- Closed border round the front glass of an outdoor, wall-mounted charging station. It guards the glass edge, covers the joint behind it and stands out as a line between white frame and printed pane.
- Datum: the cover frame's front shoulder, centred on the station. The shoulder's outline is 220.2 × 149.2 mm, bowed at R559.6 above and below and R319.6 at the sides, with R17.6 corners.
- A collar of the frame, 215.8 × 144.8 mm and parallel to that outline, rises 1.5 mm from the shoulder.
- Eight openings about 18 mm long cut into the shoulder from 1.45 mm inside its edge. They should be covered as far as the collar allows.
- The glass, 215 × 144 mm, lies from 2.5 to 5.5 mm above the shoulder and must never be pinched.
- Rain, knocks and passing hands; −25 to 40 °C.
- 20,000 a year.

A thin closed ring that people see and touch suits injection-moulded ABS, which takes chrome plating well. The plating sets it off from the white frame.

The ring is 5.5 mm high, so its front lies flush with the glass and shields the pane's edge. At the rear its opening is 0.2 mm larger than the collar all round, which centres it for bonding. The outside measures 221 × 150 mm, 0.4 mm proud of the shoulder on each side. Even when the ring shifts by its 0.2 mm of play, the shoulder's edge stays covered.

At the narrowest, just behind the front, 0.5 mm remains round the glass. From 20 to −25 °C the ABS shrinks more than glass by about 216 × 70×10⁻⁶ × 45 = 0.7 mm, less than the 1 mm of total room, so the pane is not pinched.

The outer wall narrows toward the front and the opening widens toward the rear, so cavity and core both release. The outer front edge has a 1.5 mm radius, because plating builds up on sharp edges. The inner front edge and the outer rear edge, which hands can also reach, have a 0.3 mm radius each: left sharp, they would gather plating too. The mould parts where these two rounds meet the walls, so both halves still release. With the ring shifted by its full play, the rear round stands only about 0.02 mm off the shoulder's edge.

The model, in build123d:

```python
"""Trim rim. X runs to the right, Y up and Z out of the wall from the station's back; the frame's shoulder lies at Z = 109.5."""

from math import sqrt
from build123d import *

WIDTH, HEIGHT, DEPTH = 221, 150, 115
TOP_R, SIDE_R, CORNER_R = 560, 320, 18
ARCH_TOP, ARCH_R, ARCH_CORNER_R = 64, 170, 45  # an arched form that the outline can take; the rim keeps arch at 0
RIM_W, RIM_Z = 2.5, 109.5


def corner(inset, top, top_r, r):
    """Ends of the corner arc that is tangent to the bowed side and to a bowed top."""
    side, crown = Vector(WIDTH / 2 - SIDE_R, 0), Vector(0, top - top_r)
    a, b, span = SIDE_R - r, top_r - r, (crown - side).length
    along, way = (a * a - b * b + span * span) / (2 * span), (crown - side) / span
    centre = side + way * along + Vector(-way.Y, way.X) * sqrt(a * a - along * along)
    return [centre + (centre - hub).normalized() * (r - inset) for hub in (side, crown)]


def outline(inset, z=0, arch=0):
    """The bowed outline, drawn in by inset; arch runs from 0, as in this rim, to 1 for a fully arched top."""
    top, top_r, r = HEIGHT / 2 + (ARCH_TOP - HEIGHT / 2) * arch, 1 / ((1 - arch) / TOP_R + arch / ARCH_R), CORNER_R + (ARCH_CORNER_R - CORNER_R) * arch
    right = [(p.X, -p.Y) for p in corner(inset, HEIGHT / 2, TOP_R, CORNER_R)[::-1]] + [(p.X, p.Y) for p in corner(inset, top, top_r, r)]
    points = right + [(-x, y) for x, y in right[::-1]] + right[:1]
    with BuildSketch(Plane.XY.offset(z)) as sketch:
        with BuildLine():
            for start, end, radius in zip(points, points[1:], (CORNER_R, SIDE_R, r, top_r, r, SIDE_R, CORNER_R, TOP_R)):
                RadiusArc(start, end, inset - radius)
        make_face()
    return sketch.sketch.face()


def slab(*rows, ruled=True):
    """A solid through outlines, each given as (inset, z, arch)."""
    return Solid.make_loft([outline(*row).outer_wire() for row in rows], ruled)


with BuildPart() as rim:
    add(slab((0, RIM_Z), (0.15, DEPTH)))
    fillet(rim.faces().sort_by(Axis.Z)[-1].edges(), 1.5)
    fillet(rim.faces().sort_by(Axis.Z)[0].edges(), 0.3)  # stands proud of the shoulder, within reach of hands
    add(slab((RIM_W - 0.1, RIM_Z), (RIM_W, DEPTH)), mode=Mode.SUBTRACT)
    fillet(rim.faces().sort_by(Axis.Z)[-1].inner_wires()[0].edges(), 0.3)  # front edge beside the glass

result = rim.part
```
